This piece closes a toy arm toward the body and is the arm's shoulder joint. Datum: the shoulder axis and the plane where it meets the arm's outer shell.

- The torso's side lies 2 mm inward of that plane. Its wall is 1.8 mm thick, with a 20.4 mm hole.
- Behind the wall a coil spring, 21.6 mm outside and 19.6 inside, pushes with 9 N between a ring on this part and a washer keyed in the torso. The ring's bore is 18.2 mm, the washer's 18.4.
- A click cap sits 14 mm inward. A 2.6 mm screw on the axis holds it, and four slots, 3.6 mm wide at 4.7 to 8.1 mm radius, must turn it with the arm. They lie at 0, 60, 180 and 240 degrees, from back toward up.
- The mirror image of this part serves the right arm. There a lead runs through hub and cap, and its plug, 4.25 x 3.2 mm, passes a window in the cap, 4.8 x 3.7 mm, 5 mm from the axis at 120 degrees.
- The outer shell's three 4.4 mm bosses end 4.2 mm outward, at (-21, 13), (21, 13) and (-2, -30), as (back, up).
- The forearm's neck, 19 mm wide, enters the arm's lower end, whose middle is at (-6.6, -47) and which slopes 27.6 degrees down toward the back. The neck starts 6 mm outward. Inward of it the outer shell's end is open, and this part must close it.
- Travel: 150 degrees by hand.
- The robot may be lifted by this arm: 10 N in any direction at the fist, 14.5 mm outward and 90 mm from the axis.
- 100,000 a year.

Everything passes through the shoulder, so a hub grows from a 1.6 mm plate, all in one ABS moulding.

The first 4.1 mm of the hub is 20 mm across and turns in the torso's hole. Then it steps down to 18 mm. The step carries the spring's ring just behind the wall, so the spring never rubs on the torso. A raised ring on the plate, 31 to 37 mm across, runs against the torso's side and steadies the arm.

The hub is hollow, with a wall of about 1.6 mm, and 2.6 mm where it turns in the torso. Lifting the robot bends it most when the fist is pulled outward: 10 N x 90 mm, about 3 MPa. Its floor has four keys for the cap, a boss for the screw and a window for the right arm's plug.

On the other side the hub runs on 8.5 mm into the arm. Three ribs lead from there to the screw posts, so the load reaches the outer shell without bending the thin plate. The posts' sockets centre that shell's bosses. A lip at the plate's lower end closes the opening beside the forearm's neck.

The part in build123d (millimetres):

```python
"""Left arm inner."""

from functools import cache
from math import atan2, cos, degrees, hypot, radians, sin, tan
from build123d import *

WALL = 1.6
DRAFT = 1.0
PIN_DRAFT = 0.6  # bosses, ribs and bores
GAP = 0.1  # between moulded pieces that are trapped or glued
SMALL = dict(d=2.2, length=6.5, pilot=1.7, clear=2.5, boss=4.4, well=4.8)  # tapping screw 2.2 x 6.5
LARGE = dict(d=2.6, length=8, pilot=2.0, clear=2.9, boss=5.2, well=5.6)  # tapping screw 2.6 x 8
SPIGOT = 1.0  # a screw boss enters its mate by this much, and so locates the halves
CUT = Mode.SUBTRACT


def polar(r, angle, centre=(0, 0)):
    return centre[0] + r * cos(radians(angle)), centre[1] + r * sin(radians(angle))


def turned(point, angle, centre=(0, 0)):
    return polar(hypot(*point[:2]), degrees(atan2(point[1], point[0])) + angle, centre)


def rect(x0, x1, y0, y1, r=0):
    return [(x0, y0, r), (x1, y0, r), (x1, y1, r), (x0, y1, r)]


def strip(a, b, width, r=0):
    nx, ny = polar(width / 2, degrees(atan2(b[1] - a[1], b[0] - a[0])) + 90)
    return [(a[0] - nx, a[1] - ny, r), (b[0] - nx, b[1] - ny, r), (b[0] + nx, b[1] + ny, r), (a[0] + nx, a[1] + ny, r)]


def outline(corners, z=0, inset=0):
    """The edges of a closed line through corners (x, y) or (x, y, radius), moved inward by inset."""
    points = [Vector(p[0], p[1], z) for p in corners]
    ring = list(zip(points[-1:] + points[:-1], points, points[1:] + points[:1]))
    way = 1 if sum(p.X * q.Y - q.X * p.Y for _, p, q in ring) > 0 else -1
    runs = []
    for (before, here, after), corner in zip(ring, corners):
        u, v = (here - before).normalized(), (after - here).normalized()
        bend = way * atan2(u.cross(v).Z, u.dot(v))
        inward = Vector(-u.Y - v.Y, u.X + v.X).normalized() * way
        tip = here + inward * (inset / cos(bend / 2))
        if len(corner) > 2 and corner[2]:
            r = corner[2] - (inset if bend > 0 else -inset)
            r = max(r, 0.15)
            leg, rise = r * tan(abs(bend) / 2), r * (1 / cos(bend / 2) - 1)
            runs.append([tip - u * leg, tip + inward * (rise if bend > 0 else -rise), tip + v * leg])
        else:
            runs.append([tip])
    edges = []
    for run, following in zip(runs, runs[1:] + runs[:1]):
        edges += [Edge.make_three_point_arc(*run)] if len(run) > 1 else []
        edges.append(Edge.make_line(run[-1], following[0]))
    return edges


def profile(corners):
    return Face(Wire(outline(corners)))


def lofted(*levels):
    """A solid ruled from outline to outline, with true planes and cones where it has them."""
    faces = [Face(Wire(levels[0])), Face(Wire(levels[-1]))]
    for low, high in zip(levels, levels[1:]):
        for a, b in zip(low, high):
            p, q, r, s = a @ 0, a @ 1, b @ 1, b @ 0
            if a.geom_type == GeomType.LINE and abs((q - p).cross(s - p).normalized().dot(r - p)) < 1e-8:
                faces.append(Face(Wire.make_polygon([p, q, r, s])))
            else:
                faces += Shell.make_loft([Wire([a]), Wire([b])], ruled=True).faces()
    return Solid(Shell(faces))


def slab(corners, z0, z1, draft=DRAFT, inset=0, bevel=0):
    """The outline at z0, drawn to z1 with draft; bevel chamfers the far end."""
    edge = z1 - bevel * (1 if z1 > z0 else -1)
    lean = inset + abs(edge - z0) * tan(radians(draft))
    levels = [(z0, inset), (edge, lean)] + [(z1, lean + bevel)] * bool(bevel)
    return lofted(*(outline(corners, *level) for level in levels))


def rib(a, b, z0, z1, width=1.1):
    """A rib from a to b, that wide at its free edge z0 and thicker toward its root z1."""
    return slab(strip(a, b, width), z0, z1, -PIN_DRAFT)


def post(at, d, z0, z1, draft=PIN_DRAFT):
    """A round boss or core pin, d across at z0; it narrows toward z1, or widens if draft is negative."""
    plane = Plane((at[0], at[1], z0), x_dir=(1, 0, 0), z_dir=(0, 0, 1 if z1 > z0 else -1))
    high = abs(z1 - z0)
    return Solid.make_cone(d / 2, d / 2 - high * tan(radians(draft)), high, plane) if draft else Solid.make_cylinder(d / 2, high, plane)


def lathe(corners, at=(0, 0), angle=360, start=0):
    """The profile of corners (r, z) or (r, z, radius), revolved about Z."""
    face = Plane.XZ * profile(corners)
    return Solid.revolve(face, angle, Axis.Z).moved(Location((at[0], at[1], 0), start))


def trimmed(solid, *planes, inset=0):
    """What lies behind each plane (point, outward normal), all moved inward by inset."""
    for point, normal in planes:
        solid = solid.split(Plane(Vector(point) - Vector(normal).normalized() * inset, z_dir=normal), Keep.BOTTOM)
    return solid


def pilot_holes(points, z, way=1, screw=SMALL, deep=None):
    return [post(p, screw["pilot"] + 0.06, z, z + way * (deep or screw["length"]), 0.55) for p in points]


TORSO_HALF = 59
ARM_Y, FOREARM_Y = 61, 75.5  # seams of the arm and of the forearm
CLICK = 15  # step of the shoulder detent
ARM_POSE = {"left": -2 * CLICK, "right": -4 * CLICK}
RING_R = (41.4, 38.3)
UPPER_ARM = [(-9, 9, 17, 2, 14, 0.3), (-18.5, 0, 23, -10, 25, 0.5), (-22.8, -11.5, 23.7, -24.5, 29.8, 0.6), (-23.2, -21.5, 20, -36, 30.4, 0.55), (-23.4, -30, 15.2, -46.2, 30.1, 0.5), (-23.8, -38, 10.6, -56, 29.6, 0.45)]
ELBOW, ELBOW_TILT = (-6.6, -47), -27.6  # middle of the upper arm's end
ARM_SCREWS = [(-21, 13), (21, 13), (-2, -30)]
ARM_BOSS_Z = 2.6  # the inner shell's wells reach this far into the dome
HUB_R, HUB_END, HUB_TOP = 9, ARM_Y - 47, 8.5
HUB_KEY, HUB_KEYS = rect(4.8, 8, -1.7, 1.7), (30, 150, 210, 330)
JOURNAL_R, JOURNAL_END = 10, 4.1  # the hub runs in the torso's wall, and steps down behind it for the spring's seat
LEAD_HOLE = (0, 5)
LEAD_WINDOW = rect(-2.4, 2.4, LEAD_HOLE[1] - 1.85, LEAD_HOLE[1] + 1.85, 0.4)  # passes a two-pole PicoBlade plug, 4.25 x 3.2
NECK = (9.5, 8.5)  # the forearm's neck in the upper arm: half its width, and its depth each side


def at_elbow(x, y):
    return turned((x, y), ELBOW_TILT, ELBOW)


def elbow_slab(half, y0, y1, z0, z1, draft=DRAFT):
    return slab([at_elbow(*p[:2]) for p in rect(-half, half, y0, y1)], z0, z1, draft)


@cache
def make_left_arm_inner():
    """Its plate lies between z = 0 and the torso; the hub points to -Z."""
    plate = [(r[0], r[1]) for r in UPPER_ARM[2:]] + [(r[2], r[3]) for r in UPPER_ARM[:1:-1]]
    socket = SMALL["boss"] / 2 + GAP
    top = ARM_BOSS_Z + WALL
    with BuildPart() as shell:
        add([post((0, 0), 2 * RING_R[0], 0, -WALL, 8), slab(plate, 0, -WALL, 8), post((0, 0), 2 * HUB_R, 0, -HUB_END), post((0, 0), 2 * JOURNAL_R, 0, -JOURNAL_END)])
        add(lathe([(15.2, -1), (19, -1), (18.6, TORSO_HALF + GAP - ARM_Y), (15.6, TORSO_HALF + GAP - ARM_Y)]))  # this ring bears on the torso's side
        add([post(p, 7.2, top + SPIGOT, -0.5, -PIN_DRAFT) for p in ARM_SCREWS])
        add(post((0, 0), 2 * HUB_R, HUB_TOP, -0.5, -PIN_DRAFT))
        add([trimmed(rib((0, 0), p, HUB_TOP - 0.2, -0.5, 1.4), ((*p, top - 1.4), (*p, 85))) for p in ARM_SCREWS])  # carry the hub's load to the screws
        add(elbow_slab(NECK[0] + 0.1, 0.1, 1.6, -0.5, FOREARM_Y - ARM_Y - NECK[1] - GAP))  # closes the forearm's socket
        add([slab([turned(p, a - ARM_POSE["left"]) for p in HUB_KEY], 0.5 - HUB_END, -HUB_END - 2) for a in HUB_KEYS])
        add(post((0, 0), 2 * (HUB_R - WALL) + 0.3, HUB_TOP + 0.1, WALL - HUB_END, DRAFT).cut(post((0, 0), LARGE["boss"], -4, -HUB_END, -PIN_DRAFT)), mode=CUT)
        add(pilot_holes([(0, 0)], -HUB_END, 1, LARGE, 7), mode=CUT)
        add(slab([(*turned(p, -ARM_POSE["left"]), p[2]) for p in LEAD_WINDOW], WALL + 0.1 - HUB_END, -HUB_END - 1, 0), mode=CUT)
        add([lathe([(0, -2), (2.5, -2), (2.4, ARM_BOSS_Z), (1.25, ARM_BOSS_Z), (1.25, top), (socket, top), (socket + 0.05, top + 2), (0, top + 2)], p) for p in ARM_SCREWS], mode=CUT)
    return shell.part


result = make_left_arm_inner()
```
